Design the door that shuts a drone's battery bay from below. Heights from the floor; X, Y from the drone's centre.
- Opening: X −34 to 36.4, Y −4.8 to 26.8, in a belly from 31 to 31.8.
- Hinge: the tray has a slot 2.1 wide on each side, axis X 33, height 32.75, from 15.8 to 18.6 either side of Y 11.
- Tray ribs at 32.15, X −35 to −29, 11.2 either side of Y 11, stop the closing door.
- Pack: 50 x 30 x 13, 35 g, X −26.7 to 23.3, underside 33. A 12 mm pull ribbon lies under it. A plug pair rests at X 27.6, also at 33.
- Free room beside the pack: X −35.4 to −27.2, up to 48.8.
- Opens with one thumb, at most 5 N, no loose pieces; stays shut in a crash.
- 50,000 a year.

Hinge, panel and latch are one PP moulding, because PP bears repeated bending and a separate spring could get lost.

The latch uses the tall, narrow room beside the pack. It is a hairpin 14.5 wide with two legs 1.8 thick, rising to 44.8. Both legs bend, which gives about twice the movement of one. With a stiffness of 1,300 MPa, 4 N on the thumb tab moves it about 1 mm, enough to free the 0.8 mm barb from the belly's edge. The stress is then 4 x 15.3/7.8 = 8 MPa, which PP stands easily.

The panel is 1.1 thick and 31.1 wide, leaving 0.25 at each side. Ribs and edge rails stiffen it and carry pack and plug at 33; a gap in the ribs takes the ribbon. Pins of 1.8 mm turn in the tray's slots. The tab stands 2.4 below the belly, where a thumb finds it.

The model, in CadQuery:

```python
"""Battery door."""

import math
import cadquery as cq

WALL = 0.8  # polypropylene, which bends in a crash
RIB = 0.8
BELLY = 31
FLOOR = BELLY + WALL
BAY_Y = 11
BAY_W = 31.6
PACK_L = 50
PACK_X = -1.7
PACK_Z = 33
RIBBON_W = 12
RIBBON_TAIL = 28
HINGE_X, HINGE_R, HINGE_PIN_D = 33, 1.75, 1.8
HINGE_Z = BELLY + HINGE_R
DOOR_END, DOOR_GAP, DOOR_TOP = -34, 0.25, BELLY + 1.1
LATCH_W = 14.5
LATCH_T = 1.8
LATCH_TOP = 44.8
LATCH_GAP = 2.4
LATCH_LEAN = 0.8
LATCH_BARB = 0.8
LATCH_DRAFT = 2
XT_X = 27.6


def slope(angle):
    return math.tan(math.radians(angle))


def post(d, y0, y1):
    """A round boss on the hinge's axis: d across, from y0 to y1 off the middle of the bay."""
    return (
        cq.Workplane("XZ", origin=(HINGE_X, BAY_Y + y0, HINGE_Z))
        .circle(d / 2)
        .extrude(y0 - y1)
    )


def pad(xs, ys, z0, z1):
    """A rectangular rib or pocket between xs and ys, from z0 to z1."""
    return cq.Workplane("XY").box(abs(xs[1] - xs[0]), abs(ys[1] - ys[0]), z1 - z0).translate(
        (sum(xs) / 2, sum(ys) / 2, (z0 + z1) / 2)
    )


def about(middle, width):
    return middle - width / 2, middle + width / 2


PACK_ENDS = about(PACK_X, PACK_L)
LATCH_X = DOOR_END + DOOR_GAP  # outer face of the latch's free leg
LATCH_ROOT = LATCH_X + 2 * LATCH_T + LATCH_GAP
BARB_Z, TAB_Z = FLOOR + 0.2, BELLY - 2.4

width, inner, crook = BAY_W - 2 * DOOR_GAP, LATCH_X + LATCH_T, LATCH_TOP - LATCH_T

# the latch's sides narrow both ways from the barb
low, high = TAB_Z - 1, LATCH_TOP + 1
half = LATCH_W / 2
half_low = half - (BARB_Z - low) * slope(LATCH_DRAFT)
half_high = half - (high - BARB_Z) * slope(LATCH_DRAFT)
flanks = (
    cq.Workplane("YZ", origin=(DOOR_END - 3, BAY_Y, 0))
    .polyline([
        (-half_low, low), (half_low, low), (half, BARB_Z),
        (half_high, high), (-half_high, high), (-half, BARB_Z),
    ])
    .close()
    .extrude(LATCH_ROOT + 2 - (DOOR_END - 3))
)

# a hairpin spring with a barb and a tab for the thumb; its free leg leans to swing clear of the belly
latch = (
    cq.Workplane("XZ", origin=(0, BAY_Y, 0))
    .polyline([
        (LATCH_X + 0.05, TAB_Z),
        (inner, TAB_Z),
        (inner + LATCH_LEAN, crook),
        (LATCH_ROOT - LATCH_T - 0.15, crook),
        (LATCH_ROOT - LATCH_T, BELLY),
        (LATCH_ROOT, BELLY),
        (LATCH_ROOT - 0.15, LATCH_TOP),
        (LATCH_X + LATCH_LEAN, LATCH_TOP),
        (LATCH_X + 0.3, BARB_Z + 3),
        (DOOR_END - LATCH_BARB, BARB_Z + 0.5),
        (DOOR_END - LATCH_BARB, BARB_Z),
        (LATCH_X, BARB_Z),
    ])
    .close()
    .extrude(LATCH_W / 2, both=True)
    .edges("|Y").edges(">Z").fillet(2.4)
    .edges("|Y").filter(lambda e: abs(e.Center().z - crook) < 0.01).fillet(0.7)
    .intersect(flanks)
)

door = (
    pad((DOOR_END + 0.6, HINGE_X), about(BAY_Y, width), BELLY, DOOR_TOP)
    .edges("|Z").fillet(0.9)
    .cut(pad((DOOR_END - 1, LATCH_ROOT), about(BAY_Y, LATCH_W + 2.4), BELLY, DOOR_TOP))
    .union(pad((LATCH_ROOT - LATCH_T, LATCH_ROOT + 1), about(BAY_Y, LATCH_W), BELLY, DOOR_TOP))
    .union(latch)
)
for x in (-22, -11, 0, 11, 19, XT_X):  # the pack and its plug lie on these ribs
    door = door.union(pad(about(x, RIB), about(BAY_Y, width - 3), DOOR_TOP, PACK_Z))
door = door.cut(
    pad((PACK_ENDS[0] + 1, PACK_ENDS[0] + RIBBON_TAIL + 2), about(BAY_Y, RIBBON_W + 3), DOOR_TOP, PACK_Z)
)  # room for the ribbon
for way in (1, -1):
    edge = BAY_Y + way * width / 2
    door = (
        door
        .union(post(2 * HINGE_R, way * (width / 2 - 2.6), way * width / 2))
        .union(post(HINGE_PIN_D, way * width / 2, way * (BAY_W / 2 + 2.6)))
        .union(pad((HINGE_X - 5, HINGE_X), (edge - way * 2.6, edge), BELLY, HINGE_Z))
        # a rail along each edge stiffens the panel, also against a push when the door hangs open on the drone's landing skid
        .union(pad((PACK_X - PACK_L / 2 + 2, HINGE_X - 4), (edge - way * 5.5, edge), DOOR_TOP, PACK_Z))
    )

result = door
```
